The body of a dividing head tilts in a cradle, and two clamps hold its angle. This part is the nut of one clamp. It slides in a 25 mm bore in the base, parallel to the tilt axis and 81 mm from it. The bore is 24.5 mm deep from the base's side, which is 45.5 mm from the mid-plane.

The bore breaks into a groove where a cast iron dovetail rib runs, 73 mm in radius. The rib's near flank leans at 60 degrees to the tilt axis and is 32.7 mm from the mid-plane at 69 mm radius. An M10 bolt from the far side, tightened to 15 Nm, pulls with 7.5 kN. The part must drive the rib sideways and outwards into the cradle without scoring it. It must not turn with the bolt, or stand out of the base when slackened by half a turn. Make 3,000 a year, for oily, dirty use.

A straight pull of 7.5 kN has to become a push on a sloping flank. The part is a plug turned from brass bar, 24.95 mm in diameter and 22 mm long, threaded M10 right through. Brass is softer than the iron rib, so any wear falls on the plug.

A notch milled in one side carries the same 60 degree slope as the rib. The force on the flank is 7.5 / sin 60 = 8.7 kN, and its outward share seats the drum in the cradle. I estimate 45 mm² of contact, square to the pull, so the pressure is about 7,500 / 45 = 170 MPa.

The notch's flat wall lies 0.5 mm outside the rib, which stops the plug from turning with the bolt. It also leaves 2.5 mm of brass beside the thread. The outer face sits 1.5 mm inside the base. Half a turn backs it out by 0.75 mm, so it stays below the surface. Another 1 mm is free at the inner end for tightening.

The model, in build123d:

```python
"""Wedge. The nut of a tilt clamp. Its notch, on -X, presses the rib onto the base's far flank and the drum into the cradle.
The origin is the middle of the outer face, 1.5 mm inside the base's side. +Z points out of the base, and the tilt axis is at X = -81."""

import math
from build123d import *

EDGE = 0.5
WIDTH = 91
DRUM_R = 66
RIB_ROOT = 31
FLANK = 60
LIP_R = 69
CLAMP_R = 81
WEDGE_D = 25
WEDGE_SUNK = 1.5
WEDGE_L = 22
WEDGE_NOTCH = 73.5
WEDGE_FIT = WEDGE_D - 0.05


def tan(angle):
    return math.tan(math.radians(angle))


def flank(radius):
    """Half the width of the dovetail at this radius."""
    return RIB_ROOT + (radius - DRUM_R) / tan(FLANK)


def section(*corners):
    """Half section about Z; a corner is (diameter, z) or (diameter, z, chamfer)."""
    with BuildSketch(Plane.XZ) as sketch:
        Polygon(*[(d / 2, z) for d, z, *_ in corners], align=None)
        for d, z, *size in corners:
            if any(size):
                chamfer(sketch.vertices().sort_by_distance((d / 2, z))[0], *size)
    return sketch.sketch


def ring(bore, outside, start, end, edge=EDGE):
    return section((bore, start, edge), (outside, start, edge), (outside, end, edge), (bore, end, edge))


with BuildPart() as notch:
    revolve(section((0, 0), (2 * CLAMP_R, 0), (2 * CLAMP_R, flank(CLAMP_R)), (2 * LIP_R, flank(LIP_R)), (0, flank(LIP_R))), Axis.Z)
    split(bisect_by=Plane.YZ.offset(WEDGE_NOTCH), keep=Keep.BOTTOM)
with BuildPart() as wedge:
    revolve(ring(10, WEDGE_FIT, -WEDGE_L, 0), Axis.Z)
    add(Pos(-CLAMP_R, 0, WEDGE_SUNK - WIDTH / 2) * notch.part, mode=Mode.SUBTRACT)

result = wedge.part
```
